The power cable of our servo motor has to leave to the rear, but the leads come up through the top of the housing. This part turns them and carries the socket, in coolant spray at IP65.

Origin: the housing's flat top, y to the rear, z up. Four M3 threads lie on a 31.75 square round the origin. The leads rise through a 15 hole centred at y = 4.5, and an M4 earth screw sits at y = −8; both must end up inside the seal. The housing ends at y = 24. The socket has a 41 square flange with M3 screws on a 31.75 square, and a rear barrel 31.75 across and 7.5 long; its gasket is 0.8 thick when squeezed. The plug's nut is about 41 across. Stay below z = 83. The part must be earthed to the housing without a wire. 3,000 a year.

A hollow bend with two flanges is a die casting in A380: one slide cores the upright bore, another the level one, and they meet inside. Both flanges are then faced and drilled.

The socket's axis is at z = 34, so a 41 mm flange or plug nut stays 13.5 mm over the housing, and the top is at 54.5. The mouth lies at y = 28, just past the housing's end. Its counterbore is 32.2 across and 7 deep; with the gasket that makes 7.8 for a 7.5 barrel.

The foot is 41 square and a little over 5 thick. Its O-ring groove starts at radius 14.5, outside both the lead hole and the earth screw. The groove is 1.15 deep for a 1.5 cord, so the foot closes metal to metal. That bare contact earths the elbow, and the paint is masked there. Fluted corners make room for the screw heads. The rear two screws go in sideways under the level neck, with an angled key.

The die parts at x = 0 and opens sideways, so each flute widens outwards: its wall along the draw leans 0.4 in 14.1, which is 1.6° of draft. Leaning as much the other way, it would be an undercut of about 0.03 mm.

CAD program (CadQuery, mm):

```python
"""Power elbow."""

from math import radians, tan
import cadquery as cq

STOCK = 0.5  # on machined faces of the die castings
TAP_DRILL = {2.5: 2.05, 3: 2.5, 4: 3.3, 5: 4.2, 6: 5, 8: 6.8, 10: 8.5}
CLEAR = {2.5: 2.9, 3: 3.4, 4: 4.5, 5: 5.5, 6: 6.6, 8: 9}
DRILL_POINT = 140
ELBOW_SQUARE = 41
ELBOW_SCREWS = 31.75
FOOT_T, COLUMN, COLUMN_H, FLUTE_R = 5, 33, 52.5, 5
MOUTH_Z, MOUTH_FROM, MOUTH_Y, ELBOW_BORE_D = 34, 19, 28, 26
BARREL_D, BARREL_L = 32.2, 7  # takes the 31.75 x 7.5 rear barrel of a size 22 shell
FOOT_GROOVE = (14.5, 16.5, 1.15)
ELBOW_DRAFT = 1
ELBOW_THREAD = (3, 5.7, 6.5)  # in the housing and in the elbow's mouth


def point_of(d):
    return d / 2 / tan(radians(DRILL_POINT / 2))


def tapped(size, thread, drill):
    """A blind tapped hole from z = 0 down."""
    core = TAP_DRILL[size]
    return (
        cq.Workplane("XZ")
        .polyline([(0, 1), (size / 2, 1), (size / 2, -thread), (core / 2, -thread), (core / 2, -drill), (0, -drill - point_of(core))])
        .close()
        .revolve(360, (0, 0, 0), (0, 1, 0))
    )


def square_of(span):
    return [(sx * span / 2, sy * span / 2) for sx, sy in ((1, 1), (-1, 1), (-1, -1), (1, -1))]


MOUTH = cq.Plane(origin=(0, MOUTH_Y, MOUTH_Z), xDir=(-1, 0, 0), normal=(0, 1, 0))


def elbow_cores():
    """What the level and the upright slide leave hollow."""
    # The level bore: round below, and square above, where the corners would be heavy.
    half = ELBOW_BORE_D / 2 + 0.5
    low, high = half - 0.5, 5
    level = (
        cq.Workplane("XZ", origin=(0, MOUTH_Y + 1, MOUTH_Z))
        .moveTo(-half + low, -half)
        .lineTo(half - low, -half)
        .tangentArcPoint((low, low))
        .lineTo(half, half + 1 - high)
        .tangentArcPoint((-high, high))
        .lineTo(-half + high, half + 1)
        .tangentArcPoint((-high, -high))
        .lineTo(-half, -half + low)
        .tangentArcPoint((low, -low))
        .close()
        .extrude(MOUTH_Y + 1, taper=1.5)
    )
    barrel = cq.Solid.makeCone(
        BARREL_D / 2 + 0.3, BARREL_D / 2, BARREL_L + 1, cq.Vector(0, MOUTH_Y + 1, MOUTH_Z), cq.Vector(0, -1, 0)
    )
    upright = cq.Solid.makeCone(
        ELBOW_BORE_D / 2, ELBOW_BORE_D / 2 - 1.2, COLUMN_H - 2.5, cq.Vector(0, 0, -1), cq.Vector(0, 0, 1)
    )
    return level.union(cq.Workplane(obj=barrel)), cq.Workplane(obj=upright)


def elbow_body():
    side, flange, screw = COLUMN / 2, ELBOW_SQUARE / 2, ELBOW_SCREWS / 2
    inner = screw - FLUTE_R - 0.5

    # the flutes widen outwards by 0.4, as the die's draft
    front_flute = (
        cq.Workplane("XY")
        .polyline([(inner, -inner), (flange + 4, -inner + 0.4), (flange + 4, -flange - 4), (inner, -flange - 4)])
        .close()
        .extrude(COLUMN_H + 2)
        .edges(cq.selectors.NearestToPointSelector((inner, -inner, (COLUMN_H + 2) / 2)))
        .fillet(FLUTE_R)
    )
    rear_flute = (
        cq.Workplane("XY")
        .polyline([(inner, inner), (inner, flange + 4), (flange + 4, flange + 4), (flange + 4, inner - 0.4)])
        .close()
        .extrude(MOUTH_Z)
        .edges(cq.selectors.NearestToPointSelector((inner, inner, MOUTH_Z / 2)))
        .fillet(FLUTE_R)
        .cut(cq.Workplane("XZ", origin=(0, MOUTH_Y, MOUTH_Z)).circle(side - 0.4).extrude(MOUTH_Y))
    )

    column = (
        cq.Workplane("YZ")
        .moveTo(-side, 1)
        .lineTo(side, 1)
        .lineTo(side, MOUTH_Z - side - 1)
        .tangentArcPoint((1, 1))
        .lineTo(MOUTH_FROM + 2, MOUTH_Z - side)
        .lineTo(MOUTH_FROM + 2, COLUMN_H)
        .lineTo(-side + 2, COLUMN_H)
        .tangentArcPoint((-2, -2))
        .close()
        .extrude(side, taper=ELBOW_DRAFT)
        .faces(">X")
        .edges(">Z")
        .fillet(1.5)
        .cut(front_flute)
        .cut(rear_flute)
    )
    foot = (
        cq.Workplane("YZ")
        .center(0, (FOOT_T + 0.3 - STOCK) / 2)
        .rect(ELBOW_SQUARE, FOOT_T + 0.3 + STOCK)
        .extrude(flange, taper=0.7)
        .faces(">X")
        .edges("|Z")
        .fillet(4)
    )
    mouth = (
        cq.Workplane("YZ")
        .center((MOUTH_FROM + MOUTH_Y) / 2 + STOCK, MOUTH_Z)
        .rect(MOUTH_Y + 2 * STOCK - MOUTH_FROM, ELBOW_SQUARE)
        .extrude(flange, taper=0.7)
        .faces(">X")
        .edges("|Y")
        .fillet(4)
    )
    casting = column.union(foot).union(mouth)
    return casting.union(casting.mirror("YZ"))


level, upright = elbow_cores()
thread = tapped(*ELBOW_THREAD).val()
threads = (
    cq.Workplane(MOUTH)
    .pushPoints(square_of(ELBOW_SCREWS))
    .eachpoint(lambda loc: thread.moved(loc), useLocalCoordinates=True)
)

elbow = (
    elbow_body()
    .cut(level)
    .cut(upright)
    .cut(cq.Workplane("XY", origin=(0, 0, -1)).box(2 * ELBOW_SQUARE, 2 * ELBOW_SQUARE, 2))
    .cut(cq.Workplane("XY").circle(FOOT_GROOVE[1]).circle(FOOT_GROOVE[0]).extrude(FOOT_GROOVE[2]))
    .cut(cq.Workplane("XY").pushPoints(square_of(ELBOW_SCREWS)).circle(CLEAR[3] / 2).extrude(FOOT_T + 1))
    .cut(cq.Workplane("XY", origin=(0, MOUTH_Y + 1, MOUTH_Z)).box(ELBOW_SQUARE + 2, 2, ELBOW_SQUARE + 2))
    .cut(threads)
)

result = elbow
```
